In a mopping robot's water tank, a silicone hose leaves the pump's dry well through a notch in the well's wall. The tank's water must not follow it. Sizes are from the hose's centre.

- Hose: 4 mm outside, soft.
- Notch: 7.4 mm wide at its top and 7.2 at its foot, with the foot 3.3 mm below the centre. The tank's roof closes it 3.3 mm above.
- The wall is about 1.3 mm thick there; 4 mm is free along the hose.
- It is threaded on the hose and dropped into the notch before the roof goes on.
- Tap water, room temperature. A full tank stands up to its roof and so covers the notch; however the bin is tipped, less than 200 mm of water bears on the seal, or 2 kPa.
- 20,000 a year.

A light squeeze all round makes rubber press with tens of kPa, far more than the water's 2, so a flat block with a hole will do. It can be die-cut from 3 mm EPDM sheet, which stands up to water, and needs no mould.

The block is 8 × 7.2 mm. In the notch it is squeezed by 0.6 to 0.8 mm in width, and by 0.6 mm in height once the roof closes. The hole is 3.7 mm, so it grips the 4 mm hose without pinching it shut.

At 3 mm it is thicker than the wall. The part that stands out on each side stays at its full width and keeps the seal from sliding along with the hose.

CAD program (CadQuery, mm):

```python
"""Hose seal. Fills the notch by which the hose leaves the pump's dry well."""

import cadquery as cq

result = cq.Workplane("XY").rect(8, 7.2).circle(3.7 / 2).extrude(3)
```
